Two of these upright stems carry the door of a vacuum gate valve on a lever outside the vacuum, and each takes 1.35 kN sideways at the door's middle. Heights count from the mouth of the lever's 27 mm bore, which is 55 mm deep: two M8 screws reach in from opposite sides at -33 and -47 mm and must set the stem's lean, 0.9 mm at the door; a bellows collar of 27 mm bore is welded on from 1 to 5 mm; a 34 mm flange bore surrounds the stem from 29 to 37 mm, where it swings 0.8 mm; and the door, with 20 mm bores, starts at 107 mm, rests on the stem's end at 140 mm and is held by an M8 screw from above. The upper part sees 1e-8 mbar at up to 120 °C; 600 a year.

Bending sets the diameter. At the bore's mouth the moment is 1.35 kN x 140 mm = 189 N m, and a 26.94 mm shank takes it at 98 MPa, about half the yield of annealed 316L. That steel also welds well to the collar and stays clean in vacuum, so I turn the stem from its bar.

Only a short land fits the lever, the top 6 mm of the bore, with 0.06 mm of play. Below it the stem is 26 mm thick, which leaves 0.5 mm all round. The stem can therefore lean by about 0.01, or 1.4 mm at the door, and the two M8 cross threads set the 0.9 mm.

A step to 28 mm stops the collar at its height and leaves 3 mm to the flange's bore.

The 19.9 mm spigot is 34 mm long, 1 mm more than the door's bore is deep. The door thus rests on the spigot's end and not on the shoulder.

The model, in CadQuery:

```python
"""Stem, upright. z = 0 is its lower end, 55 mm below the mouth of the lever's bore."""

import cadquery as cq

TOP_T = 16
COLUMN_H = 173
BASE_T = 7.5
Z_BASE = 23.5
Z_COLUMN = Z_BASE + BASE_T
Z_TOP = Z_COLUMN + COLUMN_H
Z_HOUSING = Z_TOP + TOP_T
SLIT_H = 103
DOOR = (66, 260)
SPIGOT_D = 20
SPIGOT_PLAY = 0.1
STEM_D = 28
SHANK_D = 27
STEM_GRIP = 55
STEM_CHAMFER = 1
LAND_H, LAND_PLAY, HEEL_D, STEM_SCREWS = 6, 0.06, 26, {-1: 8, 1: 22}  # side of the lever: height over the stem's lower end
BELLOWS_L = 24
FLANGE_T = 6
NECK_H = 2
COLLAR_T = 4
Z_SLIT = Z_HOUSING + SLIT_H
Z_FLANGE = Z_HOUSING - FLANGE_T - NECK_H
Z_BELLOWS = Z_FLANGE - BELLOWS_L
Z_COLLAR = Z_BELLOWS - COLLAR_T
Z_STEM = Z_COLLAR - 1 - STEM_GRIP
STEM_L, SHANK_L, SPIGOT_L = Z_SLIT - Z_STEM, Z_BELLOWS - Z_STEM, DOOR[0] / 2 + 1
PITCH = {3: 0.5, 4: 0.7, 5: 0.8, 6: 1, 8: 1.25, 12: 1}


def pilot(d, depth):
    """Diameter and depth of the drilled hole under a thread."""
    return round(d - PITCH[d], 1), depth + 1.6 * PITCH[d]


# spot, way, d, depth
STEM_HOLES = [
    ((0, 0, STEM_L), (0, 0, -1), 8, 17),
    *[((side * HEEL_D / 2, 0, z), (-side, 0, 0), 8, 14) for side, z in STEM_SCREWS.items()],
]
STEM = [(HEEL_D, STEM_GRIP - LAND_H), (SHANK_D - LAND_PLAY, SHANK_L), (STEM_D, STEM_L - SPIGOT_L), (SPIGOT_D - SPIGOT_PLAY, STEM_L)]


def sink(part, table):
    """Cuts a table of holes into the part."""
    for spot, way, hole_d, hole_depth in table:
        plane = cq.Plane(origin=spot, xDir=(0, 1, 0), normal=way)
        for d, depth in ((hole_d, hole_depth), pilot(hole_d, hole_depth)):
            part = part.cut(cq.Workplane(plane).circle(d / 2).extrude(depth))
    return part


def turned(steps):
    part = cq.Workplane("XY")
    bottom = 0
    for d, top in steps:
        part = part.union(cq.Workplane("XY", origin=(0, 0, bottom)).circle(d / 2).extrude(top - bottom))
        bottom = top
    return part


part = turned(STEM)
part = part.faces("<Z or >Z").edges().chamfer(STEM_CHAMFER)
result = sink(part, STEM_HOLES)
```
